The front sight of a hand compass. It stands up in use and folds flat over the case. Sizes are from its hinge axis.

- Hinge: 2 mm friction pin in a fork 6.1 mm wide, with its floor 2.1 mm below the axis.
- Upright stop: a ledge level with the axis, reaching 4.05 mm forward.
- Holds a 0.5 mm vertical sighting wire, with a clear view beside it from 10 to 42 mm up.
- Folded: the case top lies 1.5 mm above the axis. A screw head, 5.2 mm across and 1.3 mm high, stands on it 38.3 mm from the axis. Other fittings begin at 70 mm.
- Folding also presses down a bar 3.2 mm behind the axis, against 11 N; the pin's friction is about 60 N mm.
- Outdoors, near a magnetic needle.
- 300 a year.

The view and the screw head can share one opening. It is 7.6 mm wide and runs from 6.3 to 49.9 mm above the axis. Folded, the vane drops over the screw head with 1.2 mm free on each side; a solid leaf would rest on it.

The leaf is 14 mm wide and 2 mm thick, so each side rail is 3.2 mm. It stands 2.05 mm in front of the axis, and its square lower edge sits on the ledge and stops it upright. The pointed end comes to rest on the case top at 90.6 degrees. The bar asks 11 x 3.2 = 35 N mm, which the pin's friction holds.

Two 0.6 mm holes, at 4 and 51.3 mm, take the bent ends of the wire. They are countersunk in front for the bend and the solder.

It is milled from brass bar with its 6 mm knuckle in one piece, then blackened against glare, with the fits masked.

The model, in CadQuery:

```python
"""Vane. Origin on the hinge pin."""

import cadquery as cq

KNUCKLE_R, KNUCKLE_W, LEAF_GAP, PIN_HOLE = 2, 6, 2.05, 2
FRONT_W = 14
VANE_T = 2
VANE_SHOULDER, VANE_POINT, VANE_TIP_R = 49, 58.5, 1.6
OPENING_W, OPENING_Z, ARCH_R, OPENING_CORNER = 7.6, (6.3, 47), 2.9, 0.55
WIRE_Z = (4, 51.3)
WIRE_HOLE = 0.6
WIRE_MOUTH = 1.2
VANE_FACE = -LEAF_GAP - VANE_T


def knuckle():
    """A leaf's knuckle about the x axis, with its web to the leaf at -y."""
    web = (
        cq.Workplane("YZ")
        .moveTo(-LEAF_GAP, 0)
        .rect(LEAF_GAP, KNUCKLE_R, centered=False)
        .extrude(KNUCKLE_W / 2, both=True)
    )
    pin = cq.Workplane("YZ").circle(PIN_HOLE / 2).extrude(KNUCKLE_W, both=True)
    return cq.Workplane("YZ").circle(KNUCKLE_R).extrude(KNUCKLE_W / 2, both=True).union(web).cut(pin)


def vane_plate():
    w = FRONT_W / 2
    back = cq.Workplane("XZ", origin=(0, -LEAF_GAP, 0))
    plate = (
        back.polyline([(-w, 0), (w, 0), (w, VANE_SHOULDER), (0, VANE_POINT), (-w, VANE_SHOULDER)])
        .close()
        .extrude(VANE_T)
        .edges("|Y")
        .edges(">Z")
        .fillet(VANE_TIP_R)
    )
    opening = (  # round corners
        cq.Workplane("XZ", origin=(0, -LEAF_GAP, sum(OPENING_Z) / 2))
        .rect(OPENING_W, OPENING_Z[1] - OPENING_Z[0])
        .extrude(VANE_T)
        .edges("|Y")
        .fillet(OPENING_CORNER)
    )
    arch = cq.Workplane("XZ", origin=(0, -LEAF_GAP, OPENING_Z[1])).circle(ARCH_R).extrude(VANE_T)
    return plate.cut(opening).cut(arch)


vane = (
    vane_plate()
    .union(knuckle())
    .copyWorkplane(cq.Workplane("XZ", origin=(0, VANE_FACE, 0)))
    .pushPoints([(0, z) for z in WIRE_Z])
    .cskHole(WIRE_HOLE, WIRE_MOUTH, 90, depth=VANE_T)
)

result = vane
```
